Two of these hold down the clamp bar over a robot's batteries; 100 a year.

Each stands on a 3 mm floor plate, whose top is the datum, and is held by an M8 x 20 button screw from below. The steel bar, 2 mm thick, lies on its top end at a height of 181 mm and is held by another M8 x 20. A foam cushion under the bar presses on the batteries with about 800 N in all. When the robot drops off a sill, the 28 kg of batteries may pull upward with 6 g.

Sideways there is little room: 170 mm from the centre line the battery tray ends, and at 189 mm a frame tube begins. The pillar's axis is at 179.

The batteries are changed with the floor plate in place, so whoever undoes the top screw must be able to keep the pillar from turning. The bay is damp.

The space between tray and tube is 19 mm, so I use 16 mm round bar: it leaves 1 mm to the tray and 2 mm to the tube. 6061 aluminium is strong enough by far. Half the clamping force and half the batteries' pull make 400 + 824 = 1,220 N, which is 10 MPa in the thinnest section.

The bar is sawn to 181 mm and tapped M8 at both ends. The screws engage 17 mm at the bottom and 18 at the top, about twice their diameter, as suits aluminium. The threads are 22 mm deep in 27 mm holes, so no screw runs out of thread before it clamps.

A 5 mm cross hole 40 mm below the top takes a bar to hold the pillar while the screw is turned. Spanner flats would do the same, but a spanner has no room to swing there. The hole lies about 10 mm below the end of the threaded hole. Powder coating keeps off the damp; the threads are masked.

The part in FreeCAD (millimetres):

```python
"""Battery pillar."""

import FreeCAD as App
import Part
from FreeCAD import Vector

FRAME_LOW = 75
POST_D = 16
POST_TAP = 22
POST_DRILL = 27
TAP_DRILL = {8: 6.8, 10: 8.5}
GRIP_DOWN = 40
TOMMY_D = 5
BATTERY = (197, 165, 170)
PAD = (30, 326, 3)
TRAY_T = 1.5
CUSHION_T, CUSHION_SQUEEZE = 10, 3.5
BATTERY_Z = FRAME_LOW + TRAY_T + PAD[2]
BAR_Z = BATTERY_Z + BATTERY[2] + CUSHION_T - CUSHION_SQUEEZE
PILLAR_L = BAR_Z - FRAME_LOW
X = Vector(1, 0, 0)
Z = Vector(0, 0, 1)


def tapped_rod(length, foot):
    rod = Part.makeCylinder(POST_D / 2, length)
    for origin, z, m in ((Vector(0, 0, 0), Z, foot), (Vector(0, 0, length), -Z, 8)):
        rod = rod.cut(Part.makeCylinder(m / 2, POST_TAP, origin, z))
        rod = rod.cut(Part.makeCylinder(TAP_DRILL[m] / 2, POST_DRILL, origin, z))
    return rod


pillar = tapped_rod(PILLAR_L, 8)
tommy = Part.makeCylinder(TOMMY_D / 2, 2 * POST_D, Vector(-POST_D, 0, PILLAR_L - GRIP_DOWN), X)
pillar = pillar.cut(tommy)

result = pillar
Part.show(result)
```
